On a robot's shoulder this piece stops the arm at both ends of a 165° travel, first softly and then solidly, against the drive's peak of 1029 N m; one goes in each of 300 robots a year. It stands on the fixed reducer's flange (datum), around a case 132 mm across, where M6 screws sit every 22.5° on a 147 mm circle and any of them may be longer, inside a turning recess of 168 mm diameter and 37 mm depth. The arm's cast aluminium lug is 62° wide, fills the recess from 68 mm radius outward and from 8.5 mm above the flange, and should first touch a polyurethane pad of 12 × 8 × 12 mm 1.5° past each end.

The travel, two overruns and the lug take 230° of the circle, so the pads' faces lie 65° either side of the middle. The body ends 12 mm short of those lines to seat the pads. Above each pad an 8 mm thick nose reaches to 62.5°. The lug squeezes the pad for 2.5°, or 3.2 mm of its 12, and then lands on steel.

There the force is 1029 / 0.074 = 13.9 kN on 13.5 × 8 mm, or 129 MPa. S235 bears that; the aluminium lug may take a slight dent. The last of the five screws takes about 7 kN of it, which class 12.9 bears.

The ring section runs from 66.5 to 81.5 mm radius, 0.5 mm off the case and 2.5 mm off the turning recess. Its 25 mm height is the 8.5 mm below the lug, the pad, 0.5 mm of room and the nose. It's laser cut from plate, drilled, and milled under the noses.

The model, in build123d:

```python
"""J2 stop dog."""

import math
from types import SimpleNamespace as Sizes
from build123d import *

ARM_LENGTH = 585
CLEARANCE = {3: 3.4, 4: 4.5, 5: 5.5, 6: 6.6, 8: 9, 10: 11, 14: 15.5}
LARGE_MOTOR = Sizes(side=100, corner=12, flange=13, stator=110, brake=35, encoder=30, pilot=95, pcd=115, screw=8, shaft=19, reach=45, tip=6, sockets=(95, 160), kg=5.6,
                    name="AC servo motor 220 V 1.5 kW 4.8 N m, 3000 rpm rated, 5000 top, 24 V brake, 17-bit absolute encoder, shaft oil seal")
MEDIUM_MOTOR = Sizes(side=80, corner=10, flange=10, stator=88, brake=35, encoder=25, pilot=70, pcd=90, screw=6, shaft=19, reach=35, tip=6, sockets=(74, 136), kg=3.0,
                     name="AC servo motor 220 V 750 W 2.4 N m, 3000 rpm rated, 5000 top, 24 V brake, 17-bit absolute encoder, shaft oil seal")
J2 = Sizes(flange=159, pilot=132, output=118, core=114, race=124, sunk=11, thick=20, case=53, length=65, pcd=147, screw=6, bolt=14, rows=(52, 84), tapped=24,
           face=-112, seat=-76, gear_end=50, motor=LARGE_MOTOR, dowel=45, dog=11, ratio=121)
J3 = Sizes(flange=133, pilot=110, output=98, core=90, race=102, sunk=10, thick=15, case=46, length=57, pcd=122, screw=5, bolt=10, rows=(40, 66), tapped=22,
           face=-130, seat=-102, gear_end=43, motor=MEDIUM_MOTOR, dowel=36, dog=4, ratio=81)
CASE_SCREWS = 16
ARM = Sizes(hub=-114, inner=-128, parting=-134, side=-174, ledge=-196, chamfer=15, root=-180, top=-246, crest=(-228, -243), wall=7, rim=3, blend=5,
            floors=(-199, -209), plate=5,  # each pocket's floor is a steel plate, which spreads the bolts' load
            hollow=(66, 529), recess=(168, 141), recess_floor=(-169, -179), recess_chamfer=5, grease_way=17)  # inside
DOG = Sizes(screws=5, half=65, thick=25, play=0.5, room=2.5, lap=16.5, nose=8, pad=(12, 8, 12), overrun=1.5, squeeze=2.5)
UP = Rot(0, 0, 0)
RIGHT = Rot(90, 0, 0)


def ring(face, pcd, count, start=0):
    return [face * Rot(0, 0, start + 360 * k / count) * Pos(pcd / 2, 0, 0) for k in range(count)]


def along(way, z):
    return way * Pos(0, 0, z)


HUBS = [(J2, RIGHT), (J3, Pos(ARM_LENGTH, 0, 0) * RIGHT)]


class Rod(BasePartObject):
    """A cylinder about z between two heights."""

    def __init__(self, d, z0, z1, mode=Mode.ADD):
        super().__init__(Solid.make_cylinder(d / 2, abs(z1 - z0), Plane.XY.offset(min(z0, z1))), mode=mode)


def Drilled(d, depth):
    """A hole into the face. Threads are drawn at their major diameter."""
    return Rod(d, -depth, 0, Mode.SUBTRACT)


def sector(inner, outer, half, back=0):
    """A piece of a ring about z, centred on x. Its ends are radial at the half angle, or set back from there."""
    far, angle = 3 * outer, math.radians(half)
    with BuildSketch() as shape:
        Circle(outer)
        Circle(inner, mode=Mode.SUBTRACT)
        with Locations((back / math.sin(angle), 0)):
            Polygon(*((far * math.cos(a), far * math.sin(a)) for a in (-angle, 0, angle)), (0, 0), align=None, mode=Mode.INTERSECT)
    return shape.sketch


def dog_holes(drive):
    return ring(along(UP, DOG.thick), drive.pcd, CASE_SCREWS, -360 * (DOG.screws // 2) / CASE_SCREWS)[:DOG.screws]


k = 0

drive = HUBS[k][0]
inner, outer = drive.pilot / 2 + DOG.play, ARM.recess[k] / 2 - DOG.room
with BuildPart() as dog:
    extrude(sector(inner, outer, DOG.half, DOG.pad[2]), amount=DOG.thick, dir=(0, 0, 1))
    extrude(along(UP, DOG.thick) * sector(inner, outer, DOG.half - DOG.squeeze), amount=DOG.nose, dir=(0, 0, -1))
    with Locations(*dog_holes(drive)):
        Drilled(CLEARANCE[drive.screw], DOG.thick)

result = dog.part
```
